- Joins a mirror mount to the cutting head's body below it.
- Datum: the joint between them, z = 0; y = 0 on the lens axis. Both have a flush side face that this part may use.
- Mirror mount, above: M3 threads at y ±14.5, z 5.5. The beam enters through a 19 mm bore centred on z 17.5, which must stay open.
- Head body, below: M3 threads at y ±8.5, z -4.5. All threads are 7.5 mm deep.
- A bracket lies on the same face from z -8.7 downward.
- Load: about 60 N at right angles to the face, 20 mm above the joint, at the peak of the hardest stop: a rubber buffer halts the mount's 0.11 kg from 0.9 m/s within 1.5 mm.
- Dust and smoke; 300 a year.

Four screws on one face and two obstacles draw this plate. Its lower edge stops at z -8, 0.7 mm above the bracket. Its middle stops at z 4, 4 mm below the beam's bore, and only the two outer ears rise to 9.5 mm, beside it.

The plate is 3 mm thick and 37 mm wide. The worst load bends it most at the lower screw holes, with 60 x 24.5 = 1470 N·mm. The section left beside them is about 12 x 3 mm, or 18 mm³, so the stress is about 80 MPa, under a third of what 6061-T6 bears before it yields.

The four holes are 3.4 mm, which leaves some play to line up the mirror before tightening. At least 1.8 mm of metal remains round them. So small a plate is hard to hold, so it is milled from 6061 on a carrier, which is then faced off. Its inner corners are rounded for the cutter.

CAD program (CadQuery, mm):

```python
"""Head link."""

import cadquery as cq

BODY_AXIS = 17.5
BODY_HOLE = (5.5, 14.5)
LINK_T = 3
LINK_SCREWS = [(-8.5, -4.5), (8.5, -4.5)]
BOTH = (-1, 1)
CLEAR = {3: 3.4, 4: 4.5, 5: 5.5}  # ISO 273


def both_sides(half):
    """The points of one side, followed by their mirror image across the second axis."""
    return half + [(-p[0], *p[1:]) for p in half[::-1]]


BODY_SCREWS = [(side * BODY_HOLE[1], BODY_HOLE[0]) for side in BOTH]

# y, z and the radius of each corner
OUTLINE = both_sides([(3.5, -3, 2.1), (6, -8, 2), (11.5, -8, 2), (18.5, 3, 3), (18.5, 9.5, 3), (11.5, 9.5, 2), (7, 4, 3.2)])

part = (
    cq.Workplane("YZ")
    .workplane(offset=-BODY_AXIS)
    .polyline([p[:2] for p in OUTLINE])
    .close()
    .extrude(-LINK_T)
)
for y, z, radius in OUTLINE:
    corner = cq.selectors.BoxSelector(
        (-BODY_AXIS - LINK_T, y - 0.1, z - 0.1), (-BODY_AXIS, y + 0.1, z + 0.1)
    )
    part = part.edges(corner).fillet(radius)

result = (
    part.faces(">X")
    .workplane(origin=(-BODY_AXIS, 0, 0))
    .pushPoints(BODY_SCREWS + LINK_SCREWS)
    .hole(CLEAR[3])
)
```
